- Closes the belly of a small quadcopter and carries a heat-sink cover with the video unit on it.
- Datum: frame centre, with x and y along the frame's sides.
- Four posts above it take M2 screws, 29.2 mm out on the axes.
- The cover, 36.6 mm square with 4.5 mm corners and turned 45°, reaches down through the plate. Its ears rest on top, with M2 screws from below at x ±14.75, y ±14.75.
- Propeller rings of 41.3 mm outside radius stand at x and y ±46.5; the plate lies between them.
- Skids hook over its edge at left, right and rear, 35 mm out.
- A stone can push the cover up with 100 N.
- Mass counts. 1,000 a year.

The 100 N comes in through four cover screws, 25 N each, halfway along the strips that run from post to post. A strip is 5.8 mm wide between the cover's window and the ring, and 3.6 mm where the screw hole crosses it. With fixed ends 41.3 mm apart it sees 25 × 41.3 / 8 = 129 N mm. In 1.5 mm sheet that is 97 MPa, and twice that if the ends were free to tip. 7075-T6 yields near 500 MPa, so 1.5 mm is enough and keeps the plate light.

It is a flat part with through holes only, so it is drilled and routed from sheet. The four edges follow the rings with 0.25 mm of play, and the window leaves the cover 0.15 mm a side, which locates it. The tips dip to 34.8 mm from the centre where the skids hook on. All screw holes are 2.2 mm.

CAD program (CadQuery, mm):

```python
"""Bottom plate."""

import cadquery as cq

ROTOR = 46.5  # each rotor axis from the centre, in x and y
POST_AT = 29.2
M2_CLEAR = 2.2
PLAY = 0.25
FIT = 0.15
BOTTOM_T = 1.5
WALL_R = 41.3
WEB_HALF = 23.5
PLATE_TIP = [(36.8, -7), (34.8, -2), (34.8, 2), (36.8, 7)]
PLATE_TIP_BEND = 3
PLATE_TIP_ROUND = 0.6
COVER_SIDE, COVER_ROUND, COVER_SCREW = 36.6, 4.5, 14.75
RINGS = [(ROTOR, ROTOR), (-ROTOR, ROTOR), (-ROTOR, -ROTOR), (ROTOR, -ROTOR)]


def pair(x, y):
    return [(x, y), (-x, y)]


def cross(radius):
    return [(radius, 0), (0, radius), (-radius, 0), (0, -radius)]


def reach(edge):
    """How far an upright edge lies from the centre, in x or y."""
    center = edge.Center()
    return max(abs(center.x), abs(center.y))


COVER_SCREWS = pair(COVER_SCREW, COVER_SCREW) + pair(-COVER_SCREW, -COVER_SCREW)


def bottom_plate_outline():
    corners = []
    side = [(WEB_HALF, -WEB_HALF), *PLATE_TIP]
    for _ in range(4):
        corners += side
        side = [(-y, x) for x, y in side]
    rings = cq.Workplane("XY").pushPoints(RINGS).circle(WALL_R + PLAY).extrude(BOTTOM_T)
    return (
        cq.Workplane("XY")
        .polyline(corners)
        .close()
        .extrude(BOTTOM_T)
        .edges("|Z")
        .filter(lambda e: abs(reach(e) - PLATE_TIP[1][0]) < 0.1)
        .fillet(PLATE_TIP_BEND)
        .cut(rings)
        .edges("|Z")
        .filter(lambda e: reach(e) > PLATE_TIP[0][0] - 1)
        .fillet(PLATE_TIP_ROUND)
    )


def diamond(side, radius):
    return (
        cq.Workplane("XY")
        .rect(side, side)
        .extrude(BOTTOM_T)
        .edges("|Z")
        .fillet(radius)
        .rotate((0, 0, 0), (0, 0, 1), 45)
    )


def bottom_plate_window():
    return diamond(COVER_SIDE + 2 * FIT, COVER_ROUND + FIT)


result = (
    bottom_plate_outline()
    .cut(bottom_plate_window())
    .faces(">Z")
    .workplane(origin=(0, 0, 0))
    .pushPoints(cross(POST_AT) + COVER_SCREWS)
    .hole(M2_CLEAR)
)
```
